The sprung bumper by which a window robot feels the frame. x points outward from the line of its two guide posts, y runs along the robot, depth is below the base. In mm.

- Guides: posts 4.6 across at y ±11.8, in a gap from depth 0 to 2.4.
- Pod: outer wall from x 17.9 to 19.5, top at depth 2.4, with a notch 7.8 wide down to 9.8. Inner stops at x 12.9, y ±9 to 10.5. Travel 3.
- Spring: 4.2 across, axis at depth 6.4, from x 1.5, 14.4 long when fitted, 18.4 when free. Its inner end lies in a trough of the pod, open above, 4.6 wide inside and 7.2 outside, which rises to depth 2.4 and ends at x 5.1.
- Switch plunger: at depth 10.5, meets the part at x 16. The switch's body reaches out to x 12.7 and up to depth 8.6.
- Roller: 8.8 across, 11.5 long, on a 1.5 x 16 pin at x 31.1, depth 15.7. It touches the frame first.
- Load: 40 N inward at the roller.
- Glass at depth 22; the base's side is at x 23.6.
- Wet. 200,000 a year.

The paddle hangs from a flat top, 2 mm thick, that slides under the base. Its tongue is 18.6 mm wide and runs between the posts with 0.2 mm of play a side.

In front, a bowed skirt of 1.4 mm and 47 mm width reaches down to 3.4 mm from the glass. The roller stands 1 mm out of it, in a notch between two ribs that hold the pin.

A cross wall, 26 mm wide and 2.4 mm deep, drops behind the pod's outer wall and is the stop both ways. From its middle a finger, 7 mm wide, reaches depth 12 and presses spring and plunger together. Two cheeks and a rib over the spring keep it in line.

With 40 N at the roller, the top bends by 40 x 14.5 = 580 N mm, or 19 MPa over its width. ABS takes that easily. It is moulded with two slides, which core the pin's holes.

The part in build123d (millimetres):

```python
"""Paddle. x counts from the robot's middle, so the posts' line is at x = 44.5; z counts up from the glass, so the base's underside is at z = 22."""

from build123d import *

THIN = 1.6  # ribs and the walls of small mouldings
DRAFT = 1.0
DEEP_DRAFT = 0.6  # tall ribs, bosses and bores
POD_SHELF_Z = 18
POD_TOP = POD_SHELF_Z + THIN
PADDLE_X0, PADDLE_X1, PADDLE_W, PADDLE_Z, PADDLE_T, PADDLE_BEND, PADDLE_BOW, PADDLE_CORNER, PADDLE_TRAVEL = 54, 79, 47, 3.4, 2, 9, 130, (19, 16), 3
PADDLE_UNDER, SKIRT_T = POD_TOP + 0.2, 1.4
ROLLER_X, ROLLER_Z, ROLLER_D, ROLLER_L, ROLLER_PIN_D, ROLLER_PIN_L = 75.6, 6.3, 8.8, 11.5, 1.5, 16
ROLLER_PIN_HOLE = ROLLER_PIN_D - 0.01
STOP_X0, STOP_X1, TONGUE_X, TONGUE_W = 60.4, 62.35, 43.5, 18.6
SPRING_X = 46
SPRING_Z = 15.6
SPRING_D = 4.2
STOP_H = 2.4
FINGER_W = 7
FINGER_Z = 10
CHEEK_Y = SPRING_D / 2 + 0.2
CHEEK_L = 7.4
CUT = Mode.SUBTRACT


def drafted(face, z0, z1, draft=DRAFT):
    """A flat outline raised or sunk from z0 to z1, narrowing as it goes."""
    face = face.moved(Pos(0, 0, z0 - face.center().Z))
    face = face if face.normal_at().Z * (z1 - z0) > 0 else -face
    way = Vector(0, 0, z1 - z0)
    return Solid.extrude_taper(face, way, draft) if draft else Solid.extrude(face, way)


def oblong(x0, x1, y0, y1, corner=0):
    face = Face.make_rect(abs(x1 - x0), abs(y1 - y0)).moved(Pos((x0 + x1) / 2, (y0 + y1) / 2))
    return face.fillet_2d(corner, face.vertices()) if corner else face


def block(x0, x1, y0, y1, z0, z1, draft=DRAFT, corner=0):
    """A rib, pad or pocket with its root at z0."""
    return drafted(oblong(x0, x1, y0, y1, corner), z0, z1, draft)


def rod(start, way, d, length):
    return Solid.make_cylinder(d / 2, length, Plane(start, z_dir=way))


def turned(profile, angle=360):
    """A solid of revolution about z from (radius, z) corners; a third number rounds that corner."""
    face = Face(Wire.make_polygon([(p[0], 0, p[1]) for p in profile]))
    for r, z, radius in (p for p in profile if len(p) > 2):
        face = face.fillet_2d(radius, [face.vertices().sort_by_distance((r, 0, z))[0]])
    return Solid.revolve(face, angle, Axis.Z)


def sector(profile, start, angle):
    return turned(profile, angle).rotate(Axis.Z, start)


def bowed(profile):
    """An (x, z) profile swept across the paddle along its gentle bow."""
    shift = PADDLE_BOW - PADDLE_X1
    return Pos(-shift, 0, 0) * sector([(x + shift, *rest) for x, *rest in profile], -20, 40)


def paddle_outline():
    """The paddle as seen from the side of the robot, drawn out along x."""
    wide, high = PADDLE_CORNER
    with BuildPart() as outline:
        with BuildSketch(Plane.YZ.offset(PADDLE_X0)):
            with Locations((0, PADDLE_Z + high)):
                with GridLocations(PADDLE_W - 2 * wide, 1, 2, 1):
                    Ellipse(wide, high)
                Rectangle(PADDLE_W - 2 * wide, 2 * high)
                Rectangle(PADDLE_W, high, align=(Align.CENTER, Align.MIN))
        extrude(amount=60)
    return outline.part


top, lean, notch = PADDLE_UNDER + PADDLE_T, 0.3, ROLLER_L / 2 + 0.25
with BuildPart() as paddle:
    add(bowed([(50, 0), (PADDLE_X1, 0), (PADDLE_X1 - lean, top, PADDLE_BEND), (50, top)]))
    hollow = bowed([(45, -1), (PADDLE_X1 - SKIRT_T, -1), (PADDLE_X1 - SKIRT_T - lean, PADDLE_UNDER, PADDLE_BEND - SKIRT_T), (45, PADDLE_UNDER)])
    ribs = [block(x, 82, side * y0, side * y1, top, z, DEEP_DRAFT) for side in (-1, 1) for x, y0, y1, z in ((71, notch - 0.1, notch + 2, PADDLE_Z + 0.6), (70.5, 12, 13.5, 9))]
    add(hollow.cut(*ribs), mode=CUT)
    add(paddle_outline(), mode=Mode.INTERSECT)
    add(block(70, 82, -notch - 0.1, notch + 0.1, 0, ROLLER_Z + ROLLER_D / 2 + 0.1, DEEP_DRAFT), mode=CUT)
    # Tongue, stop wall, the finger that presses spring and switch, and the cheeks and roof of the spring's trough
    add(block(TONGUE_X, PADDLE_X0, -TONGUE_W / 2, TONGUE_W / 2, PADDLE_UNDER, top, 0))
    add([block(STOP_X0, STOP_X1, -half, half, PADDLE_UNDER, z) for half, z in ((13, PADDLE_UNDER - STOP_H), (FINGER_W / 2, FINGER_Z))])
    add([block(STOP_X0 - CHEEK_L, STOP_X0 + 0.5, side * CHEEK_Y, side * FINGER_W / 2, PADDLE_UNDER, SPRING_Z - 1.5) for side in (-1, 1)])
    add(block(SPRING_X + PADDLE_TRAVEL + 0.5, STOP_X0 + 0.5, -0.6, 0.6, PADDLE_UNDER, SPRING_Z + CHEEK_Y))
    add(rod((ROLLER_X, -ROLLER_PIN_L / 2 - 0.5, ROLLER_Z), (0, 1, 0), ROLLER_PIN_HOLE, ROLLER_PIN_L + 1), mode=CUT)

result = paddle.part
```
